- This wall closes the rear of a lunar rover's box and carries the pivot of its rear wheels.
- Datum: bottom edge, middle of the outer face; y sideways, z up, mm. The box is 176 wide; the lid's seam is at z 146.3.
- M3 screws to neighbours: (±28, 5), (±74, 5), (±76.5, 18), (±83, 58), (±83, 92), (±83, 135), (±48, 143), (±74, 143).
- Pivot block: 74 wide, from z 97 up, four M4 at (±28, 107) and (±28, 133), 20 mm cable pilot at (0, 115). Its ball, 46 behind the face, brings 160 N up, 220 N forward and 20 N m of twist.
- Payload view: through (0, 65), aft and 35° down, 28 clear, behind a 38 × 2 window.
- Vent disc 38 × 1.5 at (-57, 60), 32 clear. M6 switch at (67, 65), M8 socket at (67, 85).
- Side links swing past: outer face free beyond y ±81.5, up to z 39.5.
- Inside, floor and side walls butt against this wall 4 from its outer face. The floor's rim stands up to z 10. The top frame starts at z 139; its notch at y 0, 8.8 wide and 3.4 high, takes a key on this wall.
- Eight lead ties inside. Vacuum, dust. 10 a year.

The slanted window tube and the many seats suit a single powder print in PA12, laid flat with its ribs up.

The wall is 4 mm thick, with pockets 1.5 deep that leave a 2.5 mm skin between crossed ribs 12 wide. Behind the pivot block it doubles to 8 mm, and two inner ribs run from there down toward the floor. The twist puts 20 N m / (4 × 31 mm) = 161 N on each M4, and the lift adds up to 40 N. The holes take brass limiters 6 × 8 mm, so the plastic sees at most 4.2 MPa from these and doesn't creep under the screws' clamp.

The payload looks through a snout 44 across with 2 mm walls. A 2 mm lip at its mouth leaves the 28 mm opening and gives the window a bed for sealant. The vent disc sits in its own ring, with a ledge round the 32 mm opening. Both lower corners are cut away for the links. Eight printed posts hold leads on the inside.

CAD program (CadQuery, mm):

```python
"""Rear panel. x runs rearward and z up, from the ground under the front axle: the brief's datum lies at (118, 0, 85)."""

from math import atan2, cos, degrees, hypot, radians, sin
import cadquery as cq

NEAR, FAR = -1, 1  # the sign of y on the rover's left and right
SIDES = (NEAR, FAR)
WHEEL_D = 200
AXLE_Z = WHEEL_D / 2
BODY_REAR, BODY_HALF, BODY_BOTTOM, BODY_TOP = 118, 88, 85, 235
MID_Z = (BODY_BOTTOM + BODY_TOP) / 2
PANEL = 4
SKIN = 2.5
LID_T = 3
IN_REAR, WALL_TOP = BODY_REAR - PANEL, BODY_TOP - LID_T
TOP_ROW, BOTTOM_ROW, COLUMN_Y = BODY_TOP - 7, BODY_BOTTOM + 5, 83
END_ROW, REAR_TOP_ROW = (-74, -28, 28, 74), (-74, -48, 48, 74)
COLUMN = [MID_Z + d for d in (-60, -17, 17, 60)]
POCKET_HALF_W, POCKET_HALF_H, RIB, PORT_BOSS_R, GUSSET = 72, 62, 12, 35, (25, 15, 7)
FLOOR_RIM_H = 10
RELIEF_R, RELIEF_Y, RELIEF_REAR_Y, LOW_COLUMN = 24.5, 86, 81.5, (76.5, 103)  # room for the link to swing
LIMITER_D = 6
LIMITER_L = 8
HOLD_X = (30, 90)
FRAME_BOTTOM = 224
FRAME_KEY = (8, 3)
LID_GASKET_GAP = 0.7
PANEL_TOP = WALL_TOP - LID_GASKET_GAP
WINDOW_D = 38
FILTER_AT, FILTER_D, FILTER_T, FILTER_APERTURE = (-57, 145), 38, 1.5, 32
PAYLOAD_APERTURE, SNOUT_Z, SNOUT_DIP, SNOUT_D, SNOUT_L, SNOUT_LIP = 28, 150, 35, 44, 18, 2
BLOCK_HALF = 37
BLOCK_BOTTOM = 182
BALL_Z = 200
BLOCK_SCREWS = (28, (192, 218))
BLOCK_PILOT_D = 20
COUPLING_PITCH = 7.5
LINK_FRONT = HOLD_X[1]
STRAP_Y = 76
STRAP_T = 2
BOARD_GAP = 3
BOARD_T = 1.6
BOARD_Y = STRAP_Y - STRAP_T - BOARD_GAP
MOTOR_AT = (38, 173)
REAR_PORT_Y, REAR_PORT_PAD, SWITCH_Z, STOP_Z = 67, 18, 150, 170
HEADER_H = {"Bus": 6.1, "Drive": 4.8}
DRIVE_MOUTH_Z = {"rear left": MOTOR_AT[1] + 22, "rear right": MOTOR_AT[1]}
REAR_RUN_X = 105.5
LOW_RUN_Z = 117
TOP_RUN_Z = 210.5
TIE_POST_W = 4
TIE_POST_L = 6
TIE_BRIDGE = 1.4
TIE_SLOT = (1.2, 3)
TIE_SIZES = {"Wide tie": 3.5, "Fine tie": 1.5}  # the bundles that they close round
PRINTED_TIGHT = 0.08
PLAY, PANEL_HOLE = 0.4, 3.6  # on the diameter of a printed seat; M3 clearance between two printed pieces
CLEAR = {3: 3.4}


def at_x(x):
    return cq.Workplane("YZ", origin=(x, 0, 0))


def block(x0, x1, y0, y1, z0, z1):
    middle = ((x0 + x1) / 2, (y0 + y1) / 2, (z0 + z1) / 2)
    return cq.Workplane(origin=middle).box(abs(x1 - x0), abs(y1 - y0), abs(z1 - z0))


# Places on the panel, as (y, z)
REAR_TOP = [(y, TOP_ROW) for y in REAR_TOP_ROW]
REAR_BOTTOM = [(y, BOTTOM_ROW) for y in END_ROW]
REAR_COLUMN = [(side * y, z) for side in SIDES for y, z in [LOW_COLUMN] + [(COLUMN_Y, z) for z in COLUMN[1:]]]
BLOCK_SEATS = [(side * BLOCK_SCREWS[0], z) for side in SIDES for z in BLOCK_SCREWS[1]]
SWITCH, STOP_SOCKET = (REAR_PORT_Y, SWITCH_Z), (REAR_PORT_Y, STOP_Z)
CABLE_ENTRY = (0, BALL_Z)


def end_pockets():
    """The four triangles that the crossed ribs leave, each with a gusset in the middle of its outer edge."""
    base, tip, high = GUSSET
    depth = PANEL - SKIN
    plane = at_x(BODY_REAR - depth).center(0, MID_Z)
    pockets = plane.rect(2 * POCKET_HALF_W, 2 * POCKET_HALF_H).extrude(depth)
    across, up = POCKET_HALF_W + RIB, POCKET_HALF_H + RIB
    for way in (-1, 1):
        rib = plane.slot2D(2 * hypot(across, up) + RIB, RIB, way * degrees(atan2(up, across))).extrude(depth)
        pockets = pockets.cut(rib)
    for way in (-1, 1):
        w, h = way * POCKET_HALF_W, way * POCKET_HALF_H
        upright = [(w, -base), (w, base), (w - way * high, tip), (w - way * high, -tip)]
        level = [(-base, h), (base, h), (tip, h - way * high), (-tip, h - way * high)]
        for gusset in (upright, level):
            pockets = pockets.cut(plane.polyline(gusset).close().extrude(depth))
    return pockets.cut(plane.polygon(8, 2 * PORT_BOSS_R).extrude(depth))


def link_relief(side):
    """The recess that the lower link swings into."""
    front = LINK_FRONT + 7
    outline = [(front, RELIEF_Y), (BODY_REAR, RELIEF_REAR_Y), (BODY_REAR, BODY_HALF), (front, BODY_HALF)]
    return (
        cq.Workplane("XY", origin=(0, 0, AXLE_Z - RELIEF_R))
        .polyline([(x, side * y) for x, y in outline])
        .close()
        .extrude(2 * RELIEF_R)
    )


def mouth_y(kind):
    """How far from the middle the leads leave a header of that kind."""
    return BOARD_Y - BOARD_T - (HEADER_H[kind] / 2 - 0.3)


COMPUTER_Y = BOARD_Y - 3.5
# Each run's tie, its ends as (y, z) and where along it the ties sit
RUNS = {
    "bus": ("Wide tie", (mouth_y("Bus"), LOW_RUN_Z), (-mouth_y("Bus"), LOW_RUN_Z), (0.15, 0.5, 0.85)),
    "rear left": ("Wide tie", (0, BALL_Z + COUPLING_PITCH / 2), (-mouth_y("Drive"), DRIVE_MOUTH_Z["rear left"]), (0.68,)),
    "rear right": ("Wide tie", (-26, 183), (-mouth_y("Drive"), DRIVE_MOUTH_Z["rear right"]), (0.48,)),
    "antenna": ("Fine tie", (-58, TOP_RUN_Z), (COMPUTER_Y, TOP_RUN_Z), (0.1, 0.58, 0.87)),
}


def tie_posts(body):
    """A post with an eye under each of the wall's ties."""
    reach = IN_REAR - REAR_RUN_X
    for kind, start, end, parts in RUNS.values():
        d = TIE_SIZES[kind]
        eye = -d / 2 - TIE_BRIDGE
        dy, dz = end[0] - start[0], end[1] - start[1]
        for part in parts:
            place = cq.Workplane(
                cq.Plane(
                    origin=(REAR_RUN_X, start[0] + part * dy, start[1] + part * dz),
                    xDir=(-1, 0, 0),
                    normal=(0, dy, dz),
                )
            )
            post = place.center(-(reach + d / 2) / 2, 0).box(reach - d / 2, TIE_POST_W, TIE_POST_L)
            # center() moves the workplane itself, so the slot starts from the post's middle
            slot = cq.Workplane(place.plane).center(eye - TIE_SLOT[0] / 2, 0).box(TIE_SLOT[0], TIE_POST_W, TIE_SLOT[1])
            body = body.union(post).cut(slot)
    return body


dip = radians(SNOUT_DIP)
# Its z points at the payload
snout_axis = cq.Plane(origin=(BODY_REAR, 0, SNOUT_Z), xDir=(0, 1, 0), normal=(-cos(dip), 0, sin(dip)))
snout = (
    cq.Workplane(snout_axis)
    .workplane(offset=-SNOUT_L)
    .circle(SNOUT_D / 2)
    .extrude(SNOUT_D)
    .intersect(block(IN_REAR, BODY_REAR + SNOUT_D, -SNOUT_D, SNOUT_D, BODY_BOTTOM, BODY_TOP))
)
window = cq.Workplane(snout_axis).workplane(offset=SNOUT_LIP - SNOUT_L).circle(WINDOW_D / 2 + 1).extrude(SNOUT_D)
aperture = cq.Workplane(snout_axis).workplane(offset=-SNOUT_L).circle(PAYLOAD_APERTURE / 2).extrude(SNOUT_LIP)

panel = block(IN_REAR, BODY_REAR, -BODY_HALF, BODY_HALF, BODY_BOTTOM, PANEL_TOP).cut(end_pockets())

# A pad and two ribs carry the pivot block
panel = (
    panel.union(block(IN_REAR, BODY_REAR, -BLOCK_HALF, BLOCK_HALF, BLOCK_BOTTOM, PANEL_TOP))
    .union(block(IN_REAR - PANEL, IN_REAR, -BLOCK_HALF, BLOCK_HALF, BLOCK_BOTTOM, FRAME_BOTTOM))
    .union(block(IN_REAR - PANEL, IN_REAR, -FRAME_KEY[0] / 2, FRAME_KEY[0] / 2, FRAME_BOTTOM, FRAME_BOTTOM + FRAME_KEY[1]))  # lets the top frame in one way only
    .union(at_x(IN_REAR).pushPoints([SWITCH, STOP_SOCKET]).circle(REAR_PORT_PAD / 2).extrude(PANEL))
)
for side in SIDES:
    rib = block(IN_REAR - PANEL, IN_REAR, side * (BLOCK_HALF - PANEL), side * BLOCK_HALF, BODY_BOTTOM + FLOOR_RIM_H + 0.5, BLOCK_BOTTOM)
    panel = panel.union(rib).cut(link_relief(side))

panel = (
    panel.copyWorkplane(at_x(BODY_REAR))
    .pushPoints(BLOCK_SEATS)
    .hole(LIMITER_D - PRINTED_TIGHT, LIMITER_L)
    .pushPoints([CABLE_ENTRY])
    .cskHole(BLOCK_PILOT_D + PLAY, BLOCK_PILOT_D + PLAY + 2 * 0.5, 90, 2 * PANEL)
    .pushPoints([SWITCH])
    .hole(6 + PLAY, PANEL)
    .pushPoints([STOP_SOCKET])
    .hole(8 + PLAY, PANEL)
)

# The payload looks aft and down at the ground between the rear wheels; its window is bedded in silicone
panel = panel.union(snout).cut(window).cut(aperture)

# The box's 2.9 litres of air leave through a filter with 280 mm2 of open pores: under 2 kPa across the walls in a 100 s ascent
panel = (
    panel.union(at_x(IN_REAR).pushPoints([FILTER_AT]).circle(FILTER_D / 2 + 2).extrude(PANEL))
    .cut(at_x(IN_REAR).pushPoints([FILTER_AT]).circle((FILTER_D + PLAY) / 2).extrude(FILTER_T))
    .cut(at_x(IN_REAR).pushPoints([FILTER_AT]).circle(FILTER_APERTURE / 2).extrude(PANEL))
)

panel = tie_posts(panel)
panel = (
    panel.copyWorkplane(at_x(BODY_REAR))
    .pushPoints(REAR_TOP)
    .hole(CLEAR[3], PANEL)
    .pushPoints(REAR_BOTTOM + REAR_COLUMN)
    .hole(PANEL_HOLE, PANEL)
)

result = panel
```
